Background: at the top of its stroke, the spindle slide of a desktop milling machine must meet a rubber buffer before anything else touches. This part holds the buffer between two columns. Two a year.

Requirements, from the left column's inner face (x = 0, pointing right), with y up from the buffer's seat and z forward from the rail seats:
- The buffer, 15 wide in x, 9 in z and 5 thick, hangs under the seat, centred at z = 23. The slide's catch meets it between x = 3 and 23.
- The rail's shoulder on the column ends at z = 2.5. In front of it a carriage passes at x = 2.
- To the right, a pulley's flange comes to x = 22. Farther forward, a screw head on the moving slide passes at x = 19, between z = 19.5 and 26.5, and the slide's back passes at z = 30.
- Two M6 screws come through the column at y = 6 and 24, z = -21, and reach 12 mm out of it.
- Load: 400 N upward on the buffer.

The buffer sits 44 mm in front of the screws, so the part is an arm as much as a block. I mill it from aluminium, 18 × 30 × 55.5 mm, and paint it.

Its rear half lies flat on the column and takes the two M6 threads, cut right through its 18 mm. In front of z = 2.5 the side is stepped back by 3 mm, so the carriage passes with 1 mm to spare. That leaves an arm 15 thick, just the buffer's width, and the far side stays 4 mm from the pulley and 1 mm from the slide's screw head. The arm ends at z = 27.5, 2.5 mm short of the slide's back.

The height of 30 gives the screws their 18 mm spacing. The push tries to turn the block with 400 × 44 = 17,600 N mm, so each screw has to hold about 1 kN, which is modest for M6. The arm itself is barely loaded: at the step, 400 × 20.5 / (15 × 30² / 6) = 3.6 MPa.

The model, in build123d:

```python
"""Buffer block. Stands on a column's inner face, and is stepped to clear the carriage."""

from build123d import *

LEFT = (-1, 0, 0)
HANGING = (Align.CENTER, Align.CENTER, Align.MAX)
TAPPED = {3: 9, 4: 11, 5: 15, 6: 14, 8: 16}  # usual depth of a blind tapped hole
SHOULDER = 2.5
BUFFER_W = 15
BUFFER_H = 9
BUFFER_Z = 23
BUFFER_BLOCK_W = 18
BUFFER_BLOCK_L = 30
BUFFER_BLOCK_BACK = -28
BUFFER_BOLT_Z = -21
BUFFER_BOLT_PITCH = 18


def row(count, pitch):
    """Evenly spaced places about 0."""
    return [(k - (count - 1) / 2) * pitch for k in range(count)]


def facing(way, points, on=Location()):
    """A place at each point, its z pointing out of the work."""
    return [on * Location(Plane(point, z_dir=way)) for point in points]


BUFFER_BOLTS = facing(LEFT, [(0, BUFFER_BLOCK_L / 2 + y, BUFFER_BOLT_Z) for y in row(2, BUFFER_BOLT_PITCH)])


def block(x0, x1, y0, y1, z0, z1, on=Location(), mode=Mode.ADD):
    with Locations(on * Pos((x0 + x1) / 2, (y0 + y1) / 2, (z0 + z1) / 2)):
        Box(abs(x1 - x0), abs(y1 - y0), abs(z1 - z0), mode=mode)


def holes(places, d, depth):
    with Locations(*places):
        Cylinder(d / 2, depth, align=HANGING, mode=Mode.SUBTRACT)


def tapped(places, thread, depth=None):
    holes(places, thread, depth or TAPPED[thread])


front = BUFFER_Z + BUFFER_H / 2
with BuildPart() as piece:
    block(0, BUFFER_BLOCK_W, 0, BUFFER_BLOCK_L, BUFFER_BLOCK_BACK, front)
    block(0, BUFFER_BLOCK_W - BUFFER_W, 0, BUFFER_BLOCK_L, SHOULDER, front, mode=Mode.SUBTRACT)
    tapped(BUFFER_BOLTS, 6, BUFFER_BLOCK_W)

result = piece.part
```
